A cabinet's side panels are screwed at their corners, 502 mm apart in height, and rattle in between. Give each upright edge a fixing point halfway up.

It goes on the side of a 40 mm square steel post with 3 mm corner radii. Measured back from the post's outer face, the panel's inner face lies at 5.5 mm. The panel's edge is 2 mm from the post, and its screw, an M5 x 8 with a button head through 1.5 mm sheet, sits 14 mm from the post. Allow for someone leaning on the panel there with 100 N. The frame is coated after welding. 1,200 a year.

A flat tab does this: 30 mm long on the post and 24 mm out from it, laser cut from 5 mm S235, which welds to the post. Its front face is the panel's seat at 5.5 mm, so its edge meets the post on the flat, past the 3 mm corner radius.

The M5 thread is cut straight through the tab, 14 mm from the post, and plugged while the frame is coated, since paint in it would jam the screw. The screw passes the panel with 6.5 mm to spare, so it fills all 5 mm of thread. That does without a nut, which nobody could hold behind a closed panel.

Leaning with 100 N presses the panel onto the tab, at worst on its free end 24 mm out, and bends the root with 2,400 Nmm. On 30 x 5 mm that is 19 MPa. The two free corners are rounded to 6 mm, because hands reach past them inside the cabinet.

CAD program (build123d, mm):

```python
"""Lug. The post's side is x = 0 and y runs along the post. The panel's seat is z = 5, which lies 5.5 mm behind the post's outer face."""

from build123d import *

PLATE_T = 5
GUSSET_HOLE = 14


def holes(points, d, z0, z1, frame=Location()):
    """Holes of diameter d from z0 to z1, in the piece being built."""
    with Locations(*[frame * Pos(x, y, (z0 + z1) / 2) for x, y in points]):
        Cylinder(d / 2, abs(z1 - z0), mode=Mode.SUBTRACT)


def block(x, y, z, r=0, mode=Mode.ADD):
    """A box between the given pairs of coordinates, its upright edges rounded by r, in the piece being built."""
    with BuildSketch(Plane.XY.offset(min(z))) as plan:
        with Locations((sum(x) / 2, sum(y) / 2)):
            RectangleRounded(abs(x[1] - x[0]), abs(y[1] - y[0]), r) if r else Rectangle(abs(x[1] - x[0]), abs(y[1] - y[0]))
    extrude(plan.sketch, amount=abs(z[1] - z[0]), mode=mode)


def both(size):
    return -size / 2, size / 2


with BuildPart() as lug:
    block((0, GUSSET_HOLE + 10), both(30), (0, PLATE_T))
    fillet(lug.edges().filter_by(Axis.Z).group_by(Axis.X)[-1], 6)
    holes([(GUSSET_HOLE, 0)], 5, 0, PLATE_T)

result = lug.part
```
